An optical encoder rides on the rear of a servo motor's shaft, and this piece holds its standing parts together. Datum: its front face, on the axis, plus to the rear.

- A thin spring plate lies on the front face, with a 25 mm hole and four M2.5 screws at x ±16, y ±7.
- Two bearings, 24 mm outside, stand between 1 and 17 mm. They go in from the front and are bonded, while a spring between them pushes their outer rings apart with 18 N.
- A sensor board lies at 18.7 mm, with two M2 screws at x ±14, y -17.5 and two 2 mm dowels at x ±10.8, y -20.8. Its height sets a 0.4 mm optical gap.
- A dust ring of 56 mm stands at 17 mm. Three M2.5 screws, evenly spaced on a 47 mm circle with one at the top, hold it.

A screwdriver must pass from behind to screws 33.5 mm off the axis, so keep within 61 mm across. It runs warm and dry; 12,000 a year.

Bosses, ribs and a rim at several heights suit a die casting, and 12,000 a year pay for the die. I use A380 and cut only the faces that matter.

A 30 mm hub carries both bearings in one straight bore, 24.025 mm, which leaves a thin film for the adhesive. A 1 mm lip at the rear, open to 22.4 mm, stops the outer ring only, as the bearings are pushed in. The bore and the front face are cut in one chucking, so the bearings stand square to the spring plate.

Behind, a 3 mm plate spreads to 59 mm, inside the screwdriver's path. Its rim stands 1 mm above the dust ring's seat and centres the ring. A raised ring on the plate's front, 41 to 53 mm across, gives the three M2.5 threads 6 mm of length.

Two bosses lift the sensor board to 18.7 mm. They are faced to height, since they set the optical gap. Each takes one screw and one dowel.

The part in build123d (millimetres):

```python
"""Encoder housing."""

import math
from build123d import *

stock = 0.6  # on machined faces of die castings
boss_draft = 2
core_draft = 3
lead_in = 0.5
glue_gap = 0.025
coarse_pitch = {2: 0.4, 2.5: 0.45, 3: 0.5, 4: 0.7, 5: 0.8, 8: 1.25, 12: 1.75}
housing_at, housing_d, housing_rim, housing_t, housing_hub_d, housing_rib, housing_rib_h = 123, 59, 4, 3, 30, (41, 53), 3
wing_places, wing_boss_d, wing_thread = [(x, y) for x in (-16, 16) for y in (-7, 7)], 6, 6.5
small_bearing, small_lip, small_abutment_d = (15, 24, 5, 17.9, 22), 1, 22.4  # 6802-2Z
small_clip_t = 1
spacer_l = 5
preload_gap = 1
small_bearing_at = housing_at + small_clip_t
preload_at = small_bearing_at + small_bearing[2]
small_bearing_end = preload_at + preload_gap + spacer_l + small_bearing[2]
disc_at = 144
sensor_gap = 0.4
sensor_t = 0.9
detector_t = 1
detector_at = disc_at - sensor_gap - sensor_t - detector_t
detector_holes = ((-14, -17.5), (14, -17.5))
detector_boss_d = 5
dowel_d = 2
dowel_places = ((-10.8, -20.8), (10.8, -20.8))
ring_d = 56
ring_circle = 47
ring_angle = 90
ring_at = 140


def slope(angle, length):
    return length * math.tan(math.radians(angle))


def polar(r, angle, across=0):
    a = math.radians(angle)
    return (r * math.cos(a) - across * math.sin(a), r * math.sin(a) + across * math.cos(a))


def on_circle(d, count, start):
    return [polar(d / 2, start + k * 360 / count) for k in range(count)]


def turned(points, mode=Mode.ADD):
    """Revolves a half section of (r, z) or (r, z, corner radius) about Z."""
    with BuildSketch(Plane.XZ) as half:
        with BuildLine():
            Polyline([p[:2] for p in points], close=True)
        make_face()
        for r, z, radius in (p for p in points if len(p) == 3):
            fillet(half.vertices().sort_by_distance((r, z, 0))[0], radius)
    revolve(half.sketch, Axis.Z, mode=mode)


def ring(bore, d, start, end, mode=Mode.ADD):
    turned([(bore / 2, start), (d / 2, start), (d / 2, end), (bore / 2, end)], mode)


def holes(places, section):
    """Cuts a hole of that half section at each place."""
    with BuildPart(mode=Mode.PRIVATE) as tool:
        turned([(0, section[0][1]), *section] + ([(0, section[-1][1])] if section[-1][0] else []))
    with Locations(*places):
        add(tool.part, mode=Mode.SUBTRACT)


def plain(d, start, end):
    return [(d / 2, start), (d / 2, end)]


def drill_depth(m, thread):
    return thread + 1.6 * coarse_pitch[m]


def tapped(m, face, thread, way=1):
    """A blind tapped hole that goes in at z = face, along +Z or -Z."""
    core, deep = (m - coarse_pitch[m]) / 2, drill_depth(m, thread)
    return [(r, face + way * z) for r, z in ((m / 2, 0), (m / 2, thread), (core, thread), (core, deep), (0, deep + slope(20, core)))]


ring_places = on_circle(ring_circle, 3, ring_angle)
housing_plate_at, hub_end = ring_at - housing_t, small_bearing_end + small_lip
housing_rib_at = housing_plate_at - housing_rib_h


def encoder_housing_casting():
    """Z = 0 is the motor's flange face, 123 mm in front of this piece's front face; Z points to the rear. The die parts at the front of the plate."""
    hub_r, (rib_r, rib_outer_r), nose, plate, rim_at = housing_hub_d / 2, (d / 2 for d in housing_rib), housing_at - stock, housing_plate_at, housing_plate_at + housing_rim
    with BuildPart() as p:
        turned([(small_bearing[1] / 2 - 0.3, nose), (hub_r, nose), (hub_r + 0.6, plate, 0.8), (rib_r - 0.3, plate, 0.8), (rib_r, housing_rib_at, 0.5), (rib_outer_r, housing_rib_at, 0.5),
                (rib_outer_r + 0.3, plate, 0.8), (housing_d / 2 + stock, plate), (housing_d / 2 + 0.35, rim_at), (ring_d / 2 + 0.4, rim_at), (ring_d / 2 + 0.15, ring_at),
                (hub_r + 0.2, ring_at), (hub_r, hub_end), (small_abutment_d / 2 - 0.5, hub_end)])
        with BuildSketch(Plane.XY.offset(plate)):
            with Locations(wing_places):
                Circle(wing_boss_d / 2 + slope(boss_draft, plate - nose))
        extrude(amount=nose - plate, taper=boss_draft)
        with BuildSketch(Plane.XY.offset(ring_at)):
            for screw_place, dowel_place in zip(detector_holes, dowel_places):
                SlotCenterPoint((Vector(screw_place) + Vector(dowel_place)) / 2, screw_place, detector_boss_d + 0.4)
        extrude(amount=detector_at + stock - ring_at, taper=2 * core_draft)
    return p.part


housing_bore = [((small_bearing[1] + glue_gap) / 2 + out, z) for out, z in ((lead_in, housing_at), (0, housing_at + lead_in), (0, small_bearing_end))] + plain(small_abutment_d, small_bearing_end, hub_end + 0.5)

with BuildPart() as p:
    add(encoder_housing_casting())
    ring(0, housing_d, housing_at, detector_at, Mode.INTERSECT)
    holes([(0, 0)], housing_bore)
    holes(wing_places, tapped(2.5, housing_at, wing_thread))
    holes(ring_places, plain(2.5, housing_rib_at, ring_at))
    holes(detector_holes, plain(2, housing_rib_at, detector_at))
    holes(dowel_places, plain(dowel_d, housing_rib_at, detector_at))

result = p.part
```
